Each axis of a robot's camera head is turned, and held without power, by this part, which drives a bronze wheel of 50 teeth, module 1, cut for a single-start right-hand thread of 12 mm pitch diameter. From the thread's middle, two flanged bearings (5 × 16 × 5 mm) lie between 16.5 and 21.5 mm on either side, with their flanges on the outer faces of the carrier, so each can only resist a pull inward; a belt pulley with a 5 mm bore covers 22.5 to 36 mm on one side, its M3 set screw at 33.5. The wheel's clutch slips at 9 N·m, which makes 360 N of thrust either way, and the shaft runs at up to 500 rpm in grease; 80 a year.

Sliding contact with bronze wants a hard, smooth thread on a tough core. I turn the worm from 42CrMo4 bar, harden only the thread by induction, then polish its flanks and grind both journals.

With module 1 on 12 mm the lead angle is asin(1/12) = 4.8°, low enough to hold the head unpowered. The thread is 16 mm long, about five turns. Beside it the shaft drops to 8 mm, below the 9.5 mm root, so the threading tool runs out freely. These necks end at ±16.5 as shoulders for the bearings.

The bearings only resist a pull inward, so thrust reaches them through a clip at the far end. Each 5 mm journal therefore has a clip groove at 21.5 mm. Its 4 mm core carries 360 / 12.6 = 29 MPa.

The drive end runs on to 36 mm, with a flat 0.5 mm deep and 6 mm long under the pulley's set screw.

CAD program (build123d, mm):

```python
"""Worm."""

import math
from functools import cache
from build123d import *

CLIP_SLOT = 1.1  # DIN 471 groove for a ring 1 thick
B625 = (5, 16, 5)
WORM_MODULE = 1
WORM_D = 12
WORM_L = 16
WORM_PLAY = 0.04
WORM_ANGLE = math.degrees(math.asin(WORM_MODULE / WORM_D))
WORM_LEAD = round(math.pi * WORM_MODULE / math.cos(math.radians(WORM_ANGLE)), 3)
WORM_TIP, WORM_ROOT, WORM_NECK = WORM_D + 2 * WORM_MODULE, WORM_D - 2.5 * WORM_MODULE, 8
CHEEK_IN = 16.5
CHEEK_T = 4
CHEEK_OUT = CHEEK_IN + CHEEK_T
PULLEY_Z = 22.5
PULLEY_L = 13.5
E_CLIP_Z, E_CLIP_SLOT, SHAFT_FLAT, WORM_FLAT_L = CHEEK_OUT + 1, 0.75, 2, 6


def chamfered(profile):
    """Corners (diameter, z) or (diameter, z, chamfer) as points (radius, z)."""
    corners, points = [Vector(c[0] / 2, c[1]) for c in profile], []
    for k, (c, p) in enumerate(zip(profile, corners)):
        near = (corners[k - 1], corners[(k + 1) % len(corners)])
        points += [p + (q - p).normalized() * c[2] for q in near] if len(c) > 2 else [p]
    return [(p.X, p.Y) for p in points]


def turned(profile):
    """The half section of a round piece, to revolve about Z."""
    with BuildSketch(Plane.XZ) as sketch:
        Polygon(*chamfered(profile), align=None)
    return sketch.sketch


def clip_groove(d, groove, start, width=CLIP_SLOT):
    return [(d, start), (groove, start), (groove, start + width), (d, start + width)]


WORM_LOW, WORM_HIGH = -E_CLIP_Z - 2.5, PULLEY_Z + PULLEY_L
WORM_BLANK = [(0, WORM_LOW), (B625[0], WORM_LOW, 0.3), *clip_groove(B625[0], 4, -E_CLIP_Z - E_CLIP_SLOT, E_CLIP_SLOT), (B625[0], -CHEEK_IN), (WORM_NECK, -CHEEK_IN), (WORM_NECK, -WORM_L / 2), (WORM_TIP, -WORM_L / 2, 1),
              (WORM_TIP, WORM_L / 2, 1), (WORM_NECK, WORM_L / 2), (WORM_NECK, CHEEK_IN), (B625[0], CHEEK_IN), *clip_groove(B625[0], 4, E_CLIP_Z, E_CLIP_SLOT), (B625[0], WORM_HIGH, 0.3), (0, WORM_HIGH)]


def worm_gap(radius):
    """Width of the worm's groove at that radius."""
    return WORM_LEAD / 2 + WORM_PLAY + 2 * (radius - WORM_D / 2) * math.tan(math.radians(20))


@cache
def make_worm():
    """Single start, right hand; on +X lie a groove at z = 0 and, at the upper end, the flat for the pulley's set screw."""
    inner, outer = WORM_ROOT / 2, WORM_TIP / 2 + 0.3
    with BuildSketch(Plane.XZ) as gap:
        Polygon((inner, -worm_gap(inner) / 2), (outer, -worm_gap(outer) / 2), (outer, worm_gap(outer) / 2), (inner, worm_gap(inner) / 2), align=None)
    turn = Solid.sweep(gap.sketch.face(), Wire(Edge.make_helix(WORM_LEAD, WORM_LEAD, WORM_D / 2)), is_frenet=True)
    with BuildPart() as worm:
        revolve(turned(WORM_BLANK), Axis.Z)
        for k in range(-3, 3):
            with Locations((0, 0, k * WORM_LEAD)):
                add(turn, mode=Mode.SUBTRACT)
        with Locations((SHAFT_FLAT, 0, WORM_HIGH)):
            Box(1, B625[0], WORM_FLAT_L, align=(Align.MIN, Align.CENTER, Align.MAX), mode=Mode.SUBTRACT)
    return worm.part


result = make_worm()
```
